Base of a motor's optical encoder. Datum: the rear bracket's back face and the axis, z rearward.

- Bracket: 40 mm bore; an O-ring lies round it in the bracket; four M4 threads at radius 62, at 38° and every 90°.
- Coupling: 22 mm across, z −2 to 6.5, turns inside this part.
- Spindle bearings: two of 10 x 19 x 5 mm with 21 x 1 mm flanges, outer faces at z 10.5 and 22.5.
- Code disc: 64 mm across, front face at z 25.5.
- Lamp: 5.4 mm rim, 6.5 mm high, foot at z 16.5, radius 27, at 0°; its leads leave outward.
- Circuit board: 88 mm, front face at z 29.7. M3 screws at radius 39, at 30°, 150° and 270°; 2 mm pins at 210° and 330°.
- Cover: seats at z 8, inside 102.6 mm, O-ring 105 x 2; M4 screws at radius 62, at 55° and every 90°.
- IP67, 90 °C, 20,000 a year.

The spindle has to stand in line with the motor's axis, so pilot, seating face and bearing bore are turned in one chucking. The pilot is 39.97 mm across and 4 mm long. The bearing bore is a straight 19.02 mm through a boss 10 mm long, and the two bearings' flanges rest on its ends. In front of it the part is hollow, 30 mm wide, for the coupling.

Most of the rest comes from the die: the floor, five tall posts, the lamp's holder and the groove for the cover's O-ring. With so many features at 20,000 a year, die casting in A380 pays.

The posts are milled level at z 29.7. Three are tapped M3 and two are drilled for the pins. At the disc's height they stand more than 3 mm outside its rim. The lamp sits in a 5.5 mm seat, 4 mm deep, with a slot outward for its leads. The plate is 8 mm thick at its edge, enough for the cover's M4 threads.

The model, in build123d:

```python
"""Encoder base."""

import functools
import math
from build123d import *

BACK_AT = 146.5
CORD = 2
GLAND_W = 2.65
STOCK = 0.5
CORE_DRAFT = 2
CAST_R = 1.5
LEAD_IN = 0.5
SEAT_PLAY = 0.02
BASE_HALF, BASE_CLIP, BASE_T = 57, 38.5, 8
ENCODER_SCREW_R = 62
BASE_SCREW_ANGLE = 38
COVER_SCREW_ANGLE = 55
ENCODER_HOLE = 4.5
BASE_PILOT_D = 40
BASE_PILOT_L = 4
BASE_FLOOR = 3.5
COUPLING_ROOM_D = 30
BASE_RIM_R, BASE_RIM_T, BASE_RIM_H = 50.8, 3, 3
COVER_SEAL_BORE, COVER_GLAND_DEEP = 105, 1.6
POST_R, POST_ANGLE, POST_D, POST_THREAD = 39, 30, 7, 8
PIN_ANGLES = (210, 330)
PIN_D = 2
PIN_DEEP = 4
SPINDLE_OD = 19
SPINDLE_RIM = (21, 1)
SPINDLE_BEARINGS_AT = (157, 169)
BOSS_R, BOSS_WALL = 13, 3.5  # the base's bearing boss
DISC_AT = 172
DISC_T = 1.1
TRACK_R = 27
LAMP_AT = 163
LAMP_SEAT_D, LAMP_SEAT_DEEP, LAMP_SLOT, LAMP_SLOT_DEEP = 5.5, 4, 4.2, 10  # the rim lies on the seat's floor; tab and leads lie in the slot
MASK_GAP = 0.6
MASK_T = 0.7
SENSOR_T = 1.8
PCB_AT = DISC_AT + DISC_T + MASK_GAP + MASK_T + SENSOR_T
THREAD_PITCH = {3: 0.5, 4: 0.7, 5: 0.8, 6: 1}


def slope(degrees):
    return math.tan(math.radians(degrees))


def polar(radius, angle):
    return radius * math.cos(math.radians(angle)), radius * math.sin(math.radians(angle))


def circle_of(radius, count, start):
    return [polar(radius, start + 360 * k / count) for k in range(count)]


BASE_SCREWS = circle_of(ENCODER_SCREW_R, 4, BASE_SCREW_ANGLE)
COVER_SCREWS = circle_of(ENCODER_SCREW_R, 4, COVER_SCREW_ANGLE)
POSTS = circle_of(POST_R, 3, POST_ANGLE)
PINS = [polar(POST_R, angle) for angle in PIN_ANGLES]


def outline(points, plane=Plane.XY):
    """A face through (u, v) corners; a third number rounds that corner."""
    with BuildSketch(plane) as s:
        Polygon(*[p[:2] for p in points], align=None)
        for u, v, r in (p for p in points if len(p) > 2):
            fillet(s.vertices().sort_by_distance((u, v, 0))[0], r)
    return s.sketch


def profile(points):
    """A half section through (radius, z) corners, to revolve about z."""
    return outline(points, Plane.XZ)


def tapped_hole(d, depth):
    """A blind thread that goes down from z = 0, with its tap drill 3 pitches deeper."""
    core, drilled = (d - THREAD_PITCH[d]) / 2, depth + 3 * THREAD_PITCH[d]
    with BuildPart() as p:
        revolve(profile([(0, 0), (d / 2, 0), (d / 2, -depth), (core, -depth), (core, -drilled), (0, -drilled - core / slope(59))]), Axis.Z)
    return p.part


def drilled_hole(d, depth):
    with BuildPart() as p:
        revolve(profile([(0, 0), (d / 2, 0), (d / 2, -depth), (0, -depth - d / 2 / slope(59))]), Axis.Z)
    return p.part


def taper_pin(d, z0, z1, draft=CORE_DRAFT):
    """A core pin or boss that is d across at z0 and narrows toward z1."""
    with BuildPart() as p:
        revolve(profile([(0, z0), (d / 2, z0), (d / 2 - abs(z1 - z0) * slope(draft), z1), (0, z1)]), Axis.Z)
    return p.part


def encoder_section():
    corners = [(BASE_HALF, BASE_CLIP), (BASE_CLIP, BASE_HALF)]
    return outline([(v.X, v.Y, 2) for v in (Vector(c).rotate(Axis.Z, 90 * k) for k in range(4) for c in corners)])


BASE_PILOT_R = BASE_PILOT_D / 2 - 0.015
BASE_FRONT_CUT = [(BASE_PILOT_R - LEAD_IN, -BASE_PILOT_L), (BASE_PILOT_R, LEAD_IN - BASE_PILOT_L), (BASE_PILOT_R, 0), (BASE_HALF + 15, 0)]
POST_TOP, LAMP_TOP = PCB_AT - BACK_AT, LAMP_AT + LAMP_SEAT_DEEP - BACK_AT
BOSS_FRONT, BOSS_BACK, BOSS_BORE_R = SPINDLE_BEARINGS_AT[0] + SPINDLE_RIM[1] - BACK_AT, SPINDLE_BEARINGS_AT[1] - SPINDLE_RIM[1] - BACK_AT, (SPINDLE_OD + SEAT_PLAY) / 2
BOSS_BORE = [(BOSS_R - 1, BOSS_FRONT), (BOSS_BORE_R + 0.3, BOSS_FRONT), (BOSS_BORE_R, BOSS_FRONT + 0.3), (BOSS_BORE_R, BOSS_BACK + 1)]


@functools.cache
def base_casting():
    """The encoder's base as cast, with a boss for the spindle's bearings, posts for the board and a holder for the lamp; the die parts at its front."""
    face, end, rim, top = -STOCK, -BASE_PILOT_L - STOCK, BASE_RIM_R - BASE_RIM_T, BASE_T + BASE_RIM_H
    with BuildPart() as p:
        with BuildSketch(Plane.XY.offset(face)):
            add(encoder_section())
        extrude(amount=BASE_T - face, taper=CORE_DRAFT)
        # All within the cover
        revolve(profile([(0, BASE_T), (BASE_RIM_R, BASE_T), (BASE_RIM_R - 0.2, top, 0.8), (0, top)]), Axis.Z)
        revolve(profile([(0, top), (rim, top), (rim - 0.4, BASE_FLOOR, CAST_R), (0, BASE_FLOOR)]), Axis.Z, mode=Mode.SUBTRACT)
        near, far, floor = (COVER_SEAL_BORE + CORD - GLAND_W) / 2, (COVER_SEAL_BORE + CORD + GLAND_W) / 2, BASE_T - COVER_GLAND_DEEP
        revolve(profile([(near - 0.1, BASE_T), (near, floor), (far, floor), (far + 0.1, BASE_T)]), Axis.Z, mode=Mode.SUBTRACT)  # groove for the cover's O-ring
        # Pilot and boss, hollow for the coupling
        room, roof, bore = COUPLING_ROOM_D / 2, BOSS_FRONT - STOCK, BOSS_BORE_R - STOCK
        revolve(profile([(0, end), (BASE_PILOT_R + STOCK, end), (BASE_PILOT_R + STOCK + 0.2, face), (room + BOSS_WALL, BASE_FLOOR), (room + BOSS_WALL - 0.5, roof + BOSS_WALL, CAST_R),
                         (BOSS_R + 0.3, roof + BOSS_WALL, CAST_R), (BOSS_R, BOSS_BACK + STOCK), (0, BOSS_BACK + STOCK)]), Axis.Z)
        revolve(profile([(0, end), (room + 0.3, end), (room - 0.4, roof, CAST_R), (bore, roof), (bore - 0.5, BOSS_BACK + STOCK), (0, BOSS_BACK + STOCK)]), Axis.Z, mode=Mode.SUBTRACT)
        with Locations(*POSTS, *PINS):
            add(taper_pin(POST_D + 1.3, BASE_FLOOR, POST_TOP + STOCK, 1.5))
        with Locations((TRACK_R, 0)):
            add(taper_pin(LAMP_SEAT_D + 5, BASE_FLOOR, LAMP_TOP))
        with BuildSketch(Plane.XY.offset(LAMP_TOP)):
            with Locations((TRACK_R + 5, 0)):
                SlotCenterToCenter(10, LAMP_SLOT)
        extrude(amount=-LAMP_SLOT_DEEP, taper=CORE_DRAFT, mode=Mode.SUBTRACT)
        with Locations(*BASE_SCREWS):
            add(taper_pin(ENCODER_HOLE + 0.7, face, BASE_T, 2.5), mode=Mode.SUBTRACT)
    return p.part


with BuildPart() as p:
    add(base_casting())
    revolve(profile([(0, -BASE_PILOT_L), *BASE_FRONT_CUT, (BASE_HALF + 15, -10), (0, -10)]), Axis.Z, mode=Mode.SUBTRACT)
    split(bisect_by=Plane.XY.offset(POST_TOP), keep=Keep.BOTTOM)
    with Locations(*[(x, y, POST_TOP) for x, y in POSTS]):
        add(tapped_hole(3, POST_THREAD), mode=Mode.SUBTRACT)
    with Locations(*COVER_SCREWS):
        Hole(4 / 2)
    with Locations(*[(x, y, POST_TOP) for x, y in PINS]):
        add(drilled_hole(PIN_D, PIN_DEEP + 1), mode=Mode.SUBTRACT)
    with Locations((TRACK_R, 0, LAMP_TOP)):
        Hole(LAMP_SEAT_D / 2, LAMP_SEAT_DEEP)
    revolve(profile([(0, 0), (BOSS_R - 1, 0), *BOSS_BORE[:-1], (BOSS_BORE_R, BOSS_BACK - 0.3), (BOSS_BORE_R + 0.3, BOSS_BACK), (BOSS_R + 1, BOSS_BACK), (BOSS_R + 1, POST_TOP), (0, POST_TOP)]),
            Axis.Z, mode=Mode.SUBTRACT)

result = p.part
```
